A transformer's tap changer has its own oil in a steel compartment on the tank's front wall. This part is the compartment's back, and carries the barrier between the two oils.

Positions are from its lower left corner, seen from the front, in mm.

- The compartment's case is 1,285 wide and 910 high outside. It joins the front of this part; the tank's wall lies behind.
- The wall's opening spans 52 to 828 across and 25 to 745 up.
- The barrier, 25 thick, sits in that opening against this part's rear face. Its 18 M12 bolts reach 15 beyond it, on a rectangle from 85 to 795 and 58 to 712.
- 60 conductors pass through the barrier, centred within 160 to 704 and 135 to 635.
- The seal is nitrile sheet, 10 wide and 4 thick, to be squeezed to 3.
- The tank is filled under full vacuum, with air in the compartment.
- No oil may pass along the bolts.
- 60 a year.

The barrier needs a flat seat, yet this plate is welded to the case, and welding pulls it out of true. So it is laser-cut from 25 mm mild steel and faced to 24 after welding and stress relief. The groove and threads are cut then too.

The window is 650 x 594, from 115 to 765 and 88 to 682, and clears every conductor's centre by at least 45 mm. The rest of the plate closes the back of the compartment.

Round the window runs a groove 16 wide and 3 deep. The barrier closes metal to metal over it, so the groove's depth sets the squeeze, and its width gives the rubber room to spread.

Vacuum in the tank pulls the barrier off its seat: 0.1 N/mm² x 672 x 616 is 41 kN, or 2.3 kN a bolt. The M12 holes are 20 deep and blind, with 4 mm of steel left, so no oil can follow them. They are milled flat at the bottom, since a drill's point would leave only 1 mm, and tapped 16 deep for the bolts' 15. They lie outside the groove, with 5 mm of face between.

The part in build123d (millimetres):

```python
"""Changer back. Its lower left corner is at x = -40, z = 2180; y = 0 is its front face, and y = 24 the barrier's seat."""

from build123d import *

RIGHT = (1, 0, 0)
BACK = (0, 1, 0)
UP = (0, 0, 1)
GASKET = 3
TC_X0 = -40
TC_X1 = 1245
TC_Z0 = 2180
TC_Z1 = 3090
TC_BACK_T = 24
TC_THREAD_L = 20
WINDOW_GROOVE = (3, 19)
LEAD_WINDOW = (75, 725, 2268, 2862, 30)
BARRIER = (20, 780, 2213, 2917)
ADD = Mode.ADD
CUT = Mode.SUBTRACT


def rect(u0, u1, v0, v1, r=0):
    """A rectangle, with corners of radius r."""
    with BuildSketch() as s:
        with Locations(((u0 + u1) / 2, (v0 + v1) / 2)):
            Rectangle(abs(u1 - u0), abs(v1 - v0))
        if r:
            fillet(s.vertices(), r)
    return s.sketch


def prism(sketch, axis, a, b, mode=ADD):
    """Extrudes a sketch from a to b along an axis. Its u and v are y and z for "x", x and z for "y", x and y for "z"."""
    plane, way = {"x": (Plane.YZ.offset(a), RIGHT), "y": (Plane.XZ.offset(-a), BACK), "z": (Plane.XY.offset(a), UP)}[axis]
    extrude(plane.location * sketch, amount=b - a, dir=way, mode=mode)


def rounds(d, axis, a, b, places=((0, 0),), mode=ADD):
    with BuildSketch() as s:
        with Locations(*places):
            Circle(d / 2)
    prism(s.sketch, axis, a, b, mode)


def holes(d, axis, a, b, places=((0, 0),)):
    rounds(d, axis, a, b, places, CUT)


def spread(a, b, n):
    return [a + (b - a) * k / (n - 1) for k in range(n)]


def border(u0, u1, v0, v1, nu, nv):
    """Bolt places round a rectangle, nu and nv to a side."""
    return [(u, v) for u in spread(u0, u1, nu) for v in (v0, v1)] + [(u, v) for u in (u0, u1) for v in spread(v0, v1, nv)[1:-1]]


BARRIER_BOLTS = border(BARRIER[0] + 25, BARRIER[1] - 25, BARRIER[2] + 25, BARRIER[3] - 25, 6, 5)


def round_window(window, band):
    """A band round a window, between two distances from its edge."""
    u0, u1, v0, v1, r = window
    with BuildSketch() as s:
        for out, mode in zip(band[::-1], (ADD, CUT)):
            add(rect(u0 - out, u1 + out, v0 - out, v1 + out, r + out), mode=mode)
    return s.sketch


with BuildPart() as p:
    prism(rect(TC_X0, TC_X1, TC_Z0, TC_Z1), "y", 0, TC_BACK_T)
    prism(rect(*LEAD_WINDOW), "y", 0, TC_BACK_T, CUT)
    prism(round_window(LEAD_WINDOW, WINDOW_GROOVE), "y", TC_BACK_T - GASKET, TC_BACK_T, CUT)
    holes(12, "y", TC_BACK_T - TC_THREAD_L, TC_BACK_T, BARRIER_BOLTS)

result = p.part
```
